- Displaces air in one channel of a 96-channel pipetting head: 300 µl in a stroke of at most 26 mm.
- Quantity: 28,800 a year.
- Datum: the top face of the plate that moves all the pistons. The plate is 6 mm thick, with a 4.3 mm hole and a pocket 6.4 mm wide and 2.1 mm deep on top; a second plate closes the pocket.
- Seal: a fixed, greased O-ring, 4 mm inside and 1.5 mm thick. With the plate fully up, the bottom of its seat is 48.4 mm below the datum, and the piston must still fill the seal.
- With the plate fully down, a fitting blocks the 4.2 mm cylinder 51 mm below the datum.
- Friction: about 2.4 N, both ways.
- The piston must centre itself in its seal, and go in without cutting it.

A 4 mm piston suits the seal and moves 12.57 mm², so 300 µl takes 23.9 mm.

The two ends of travel leave little choice of length. It must pass 48.4 mm and stay short of 51 mm; 50.5 mm keeps 0.5 mm from the fitting. The tip tapers to 3.4 mm over its last 0.8 mm, to open the O-ring gently, and full diameter still reaches 1.3 mm beyond the seal's seat.

A head 6 mm across and 2 mm high hangs in the pocket with 0.1 mm of end play, and the shank has 0.15 mm all round in its hole. So each piston finds its own centre, and no thread or glue is needed.

Turning the head from 6 mm bar would waste over half the metal, 28,800 times a year. The blank is cold-headed from 304 wire, then ground and polished, since the seal runs on that surface.

The part in build123d (millimetres):

```python
"""Piston, head up: z = 0 is its tip, and the brief's datum, the plate's top face, is at z = 50.5.

PISTON_TIP and PISTON_PLATE_Z are heights in the pipetting head at the start of a stroke; only their difference counts here.
"""

import functools
from build123d import *

PISTON_D = 4
PISTON_TIP = 15
PISTON_HEAD = (6, 2)
PISTON_PLATE_Z = (59.5, 65.5)


def outline(points, plane=Plane.XY):
    """A polygon; a third number rounds that corner."""
    with BuildSketch(plane) as sketch:
        Polygon(*[p[:2] for p in points], align=None)
        for u, v, r in (p for p in points if len(p) == 3):
            fillet(sketch.vertices().sort_by_distance((u, v, 0))[0], r)
    return sketch.sketch


@functools.cache
def spun(*profile):
    """The solid that (diameter, z) corners sweep about z."""
    return Solid.revolve(outline([(d / 2, z) for d, z in profile], Plane.XZ).face(), 360, Axis.Z)


def turned(*profile):
    add(spun(*profile))


PISTON_L = PISTON_PLATE_Z[1] - PISTON_TIP

d, (head, h) = PISTON_D, PISTON_HEAD
with BuildPart() as piston:
    turned((0, 0), (d - 0.6, 0), (d, 0.8), (d, PISTON_L - h), (head, PISTON_L - h), (head, PISTON_L), (0, PISTON_L))

result = piston.part
```
